The left fork of a pallet truck needs a top that the pallet rests on and sides that guard what runs inside. Datum: x from the fork's middle, y from the pallet stop's face toward the tip, z from the floor.

- Two rails, 12 mm thick, outer faces at x = ±90, tops at z = 85. Cross ties have M5 threads at x = ±55, y = 70, 390 and 710. Pallet entry: 100 mm high.
- Leads and clips need 12 mm outside the outer rail.
- Side room: 130 mm each way from the middle.
- Toward the truck's middle, a plate's edge lies at x = 99 up to y = -10, then comes the pallet stop, up to y = 0. The truck's body needs the fork to start at y = -160.
- Nose: a 5 mm steel band under the top, outside corners at x = ±110, y = 1,050 and x = ±68, y = 1,210. This part must carry it.
- Lights on both rails: 180 mm long round y = 847, up to z = 24, out to x = ±108.
- Load 610 kg, with the pallet off centre; 100 a year.

A folded channel gives the top and both guards in one piece. It is laser cut from 5 mm S235, with 6 mm inside radii, and its top lies at z = 90, 10 mm under the pallet. Spread over 1,200 mm, 610 kg stresses the sheet between the rails by only about 17 MPa; the thickness is there for knocks and uneven pallets.

The sides stand at x = ±110, which leaves 15 mm for leads, and reach down to z = 15. The outer side starts at y = -160. The inner one starts at y = 2, behind the pallet stop; ahead of that the top is trimmed to x = 98, 1 mm from the neighbouring plate.

Past y = 1,050 only the top runs on and tapers with the nose band. The sides end 1.5 mm short of the band and are butt welded to it. Notches 184 mm long, up to z = 26, clear the lights. Six countersunk M5 holes keep the screw heads out of the pallet's way.

The model, in CadQuery:

```python
"""Left fork cover.

x runs from the fork's middle. The pallet stop's face lies at y = 490, and z = 0 is the underside of the top, 85 mm above the floor.
"""

import math
import cadquery as cq

BODY_L = 305
FORK_W = 220
FORK_TOP = 90
FORK_SKIRT_Z = 15
FORK_END = 1700
FORK_START = BODY_L + 25  # a finger's room between fork and body
TAPER_L = 160
TIP_W = 136
NOSE_R = 20
COVER_T = 5
COVER_R = 6
TIE_YS, TIE_SCREW_X = (560, 880, 1200), 55
FORK_LIGHT_Y = 1337
FORK_LIGHT_Z = 17
FORK_LIGHT_BODY = (180, 14, 18)
HEEL_T = 10
HEEL_GAP = 2
BEAM_Y = 410
BEAM_W = 70
EDGE_BREAK = 0.3  # brushed onto the cut edges of the large plates and covers
CLEAR = {3: 3.4, 4: 4.5, 5: 5.5, 6: 6.6, 8: 9}
SIDES = (1, -1)
FRAME_TOP = FORK_TOP - COVER_T
TAPER_Y = FORK_END - TAPER_L
HEEL_Y = BEAM_Y + BEAM_W + HEEL_T
FLAT = FORK_W / 2 - COVER_T - COVER_R  # half the width between the bends


def polar(start, length, angle):
    return start[0] + length * math.cos(math.radians(angle)), start[1] + length * math.sin(math.radians(angle))


def heading(a, b):
    return math.degrees(math.atan2(b[1] - a[1], b[0] - a[0]))


def cut_edge(edge):
    """Whether the laser leaves this edge along the sheet's outline, on either face."""
    if edge.geomType() != "LINE":
        return True
    c = edge.Center()
    x, z = abs(c.x), c.z
    bend_line = abs(x - FLAT) < 1e-3 or abs(z + COVER_R) < 1e-3
    across_sheet = abs(z - COVER_T / 2) < 1e-3 or abs(x - (FORK_W - COVER_T) / 2) < 1e-3
    return not (bend_line or across_sheet)


def flange(side, start, end, depth):
    """A bend and the flat beyond it, from start to end along y."""
    outside, inside = FORK_W / 2, FORK_W / 2 - COVER_T
    r_out, mid = COVER_R + COVER_T, math.sqrt(0.5)
    return (
        cq.Workplane("XZ", origin=(0, end, 0))
        .moveTo(side * FLAT, 0)
        .lineTo(side * FLAT, COVER_T)
        .threePointArc((side * (FLAT + r_out * mid), r_out * mid - COVER_R), (side * outside, -COVER_R))
        .lineTo(side * outside, -COVER_R - depth)
        .lineTo(side * inside, -COVER_R - depth)
        .lineTo(side * inside, -COVER_R)
        .threePointArc((side * (FLAT + COVER_R * mid), COVER_R * mid - COVER_R), (side * FLAT, 0))
        .close()
        .extrude(end - start)
    )


NOSE_PATH = [(FORK_W / 2, TAPER_Y), (TIP_W / 2, FORK_END)]


def make_right_fork_cover(brushed=True):
    """Its sides are butt welded to the nose band, which so carries the tip. They are notched for the lights."""
    end, inner_start = TAPER_Y - 1.5, HEEL_Y + HEEL_GAP
    nose = polar(NOSE_PATH[0], 3.5, heading(*NOSE_PATH))
    depth, relief = FRAME_TOP - COVER_R - FORK_SKIRT_Z, FLAT - COVER_T
    outer = [(FLAT, FORK_START), (FLAT, end), (relief, end), (relief, nose[1]), nose, NOSE_PATH[1]]
    inner = [(-x, y) for x, y in reversed(outer[1:])] + [
        (-FLAT, inner_start),
        (-relief, inner_start),
        (-relief, inner_start - COVER_T),
        (1 - FLAT, inner_start - COVER_T),
        (1 - FLAT, FORK_START),
    ]
    lit, half = FRAME_TOP - COVER_R - FORK_LIGHT_Z - FORK_LIGHT_BODY[1] / 2 - 2, FORK_LIGHT_BODY[0] / 2 + 2

    top = cq.Workplane("XY").polyline(outer + inner).close().extrude(COVER_T)
    top = top.edges("|Z").edges(">Y").fillet(NOSE_R + COVER_T)
    lights = cq.Workplane("XY", origin=(0, FORK_LIGHT_Y, -COVER_R - depth)).box(2 * FORK_W, 2 * half, 2 * (depth - lit))
    cover = (
        top.union(flange(1, FORK_START, end, depth))
        .union(flange(-1, inner_start, end, depth))
        .cut(lights)
    )
    if brushed:
        cover = cover.edges().filter(cut_edge).chamfer(EDGE_BREAK)
    return (
        cover.copyWorkplane(cq.Workplane("XY", origin=(0, 0, COVER_T)))
        .pushPoints([(s * TIE_SCREW_X, y) for y in TIE_YS for s in SIDES])
        .cskHole(CLEAR[5], 2 * 1.12 * 5, 90)
    )


brushed = True

result = make_right_fork_cover(brushed).mirror("YZ")
```
